Background: a drone's airspeed tube sticks out of the fuselage's tip, and this piece holds it there and closes the tip. Coordinates: y aft from the nose datum, z up from the floor, in mm.

1. The fuselage ends at y 4 in an oval opening, 18 wide outside and from z 227 to 251. Its skin is 1.5 thick and widens aft to 68 by 74 at y 30. The fuselage comes as a left and a right half: the bush, with its tube, is bonded into the left one before the right one closes round it.
2. The tube is 10 in diameter. Its axis crosses y 0 at z 238.5 and droops forward by 4°. The tube reaches 105 ahead of that point and 26 behind it. A cap 14 across covers its last 5, so the bush must end by y 20.
3. Someone will lean on the tube: allow 20 N sideways at its tip.
4. It stands in the airstream, in rain and sun.
5. Yearly need: 150.

Twenty newtons at the tip make 2.3 N m about the middle of the grip, so what matters is the length of the grip. The bore runs from y -3 to 20, about 23 long, which turns the moment into a couple of roughly 150 N on the nylon.

Outside, the bush fairs a circle of 12.8 round the tube into the fuselage's oval end. Behind that face a plug follows the inside of the skin, up to 22 across, and gives the bond its area. The bore is 10.2, to leave epoxy round the tube, and carries the 4° of droop, so the tube needs no jig for its angle.

An oval that turns into a circle with a tilted bore suits sintered PA12. It is printed along the fuselage's axis and painted against the sun.

The part in CadQuery (millimetres):

```python
"""Nose bush."""

import math
import cadquery as cq

BOND = 0.15  # bond line
SKIN = 1.5
LINING = SKIN + BOND
FULLNESS, EGG, DRAFT = 2.3, 0.1, 0.05
HULL = [(4, 9, 227, 251), (30, 34, 212, 286), (70, 60, 197, 314), (130, 91, 180, 340), (220, 122, 164, 368),
        (330, 135, 155, 391), (450, 132, 152, 404), (600, 121, 153, 407), (750, 103, 159, 397), (900, 85, 172, 380),
        (1050, 67, 189, 360), (1215, 53, 208, 342), (1400, 44, 223, 324), (1600, 37, 230, 314), (1800, 34, 236, 310)]
NOSE_Y = HULL[0][0]
PITOT_D = 10
PITOT_IN = 26
PITOT_Z = 238.5
PITOT_DROOP = 4
NOSE_BUSH = 22  # across its boss


def fair(rows, at):
    """The row at a station, on smooth curves through the given rows."""
    steps = [b[0] - a[0] for a, b in zip(rows, rows[1:])]
    k = min(max(sum(r[0] <= at for r in rows) - 1, 0), len(rows) - 2)
    t, row = (at - rows[k][0]) / steps[k], []
    for column in list(zip(*rows))[1:]:
        rates = [(b - a) / h for a, b, h in zip(column, column[1:], steps)]
        inner = [(p * g + q * h) / (h + g) for p, q, h, g in zip(rates, rates[1:], steps, steps[1:])]
        slopes = [2 * rates[0] - inner[0], *inner, 2 * rates[-1] - inner[-1]]
        a, b, p, q = column[k], column[k + 1], slopes[k] * steps[k], slopes[k + 1] * steps[k]
        row.append((1 + 2 * t) * (1 - t) ** 2 * a + t * (1 - t) ** 2 * p + t * t * (3 - 2 * t) * b + t * t * (t - 1) * q)
    return row


def spaced(a, b, count):
    """Values from a to b."""
    return [a + (b - a) * k / (count - 1) for k in range(count)]


def spline(points):
    return cq.Edge.makeSpline(points, parameters=list(range(len(points))))


def hull_spot(rows, y, turn):
    """A point on the left side of an egg-section body: turn is 0 at the crown and pi at the keel."""
    half, keel, crown = fair(rows, y)
    radius = (abs(math.sin(turn)) ** FULLNESS + abs(math.cos(turn)) ** FULLNESS) ** (-1 / FULLNESS)
    s, c = radius * math.sin(turn), radius * math.cos(turn)
    return cq.Vector(half * s * (1 - EGG * c), y, (keel + crown) / 2 + (crown - keel) / 2 * c * (1 - DRAFT * s))


def hull_normal(rows, y, turn):
    along = hull_spot(rows, y + 0.1, turn) - hull_spot(rows, y - 0.1, turn)
    return (hull_spot(rows, y, turn + 0.01) - hull_spot(rows, y, turn - 0.01)).cross(along).normalized()


def hull_inside(rows, y, turn, inset):
    """The point of the section at y that lies inset under the skin."""
    normal = hull_normal(rows, y, turn)
    across = cq.Vector(normal.x, 0, normal.z)
    return hull_spot(rows, y, turn) - across * (inset / across.Length**2)


def hull_points(rows, y, inset=0.0):
    points = [hull_inside(rows, y, turn, inset) for turn in spaced(0, math.pi, 17)]
    return [cq.Vector(0, y, points[0].z), *points[1:-1], cq.Vector(0, y, points[-1].z)]


def both_sides(points):
    return cq.Wire.assembleEdges([spline(points), spline([cq.Vector(-p.x, p.y, p.z) for p in points])])


def hull(rows, y0, y1, inset=0.0, step=30):
    """The solid body from y0 to y1, inset under its skin."""
    stations = spaced(y0, y1, max(round(abs(y1 - y0) / step), 3) + 1)
    return cq.Workplane(obj=cq.Solid.makeLoft([both_sides(hull_points(rows, y, inset)) for y in stations]))


def post(d, z0, z1):
    """A round post along the pitot's axis."""
    return cq.Workplane(PITOT_AT).workplane(offset=z0).circle(d / 2).extrude(z1 - z0)


DROOP = math.radians(PITOT_DROOP)
PITOT_AT = cq.Plane(origin=(0, 0, PITOT_Z), xDir=(1, 0, 0), normal=(0, -math.cos(DROOP), -math.sin(DROOP)))

front = [cq.Vector(6.4 * math.sin(turn), -3, PITOT_Z + 6.4 * math.cos(turn)) for turn in spaced(0, math.pi, 17)]
nose = cq.Solid.makeLoft([both_sides(front), both_sides(hull_points(HULL, NOSE_Y - BOND))])
boss = hull(HULL, NOSE_Y - BOND, 20, LINING + 0.1, 4).intersect(post(NOSE_BUSH, -PITOT_IN, 10))

result = cq.Workplane(obj=nose).union(boss).cut(post(PITOT_D + 0.2, -PITOT_IN, 10))
```
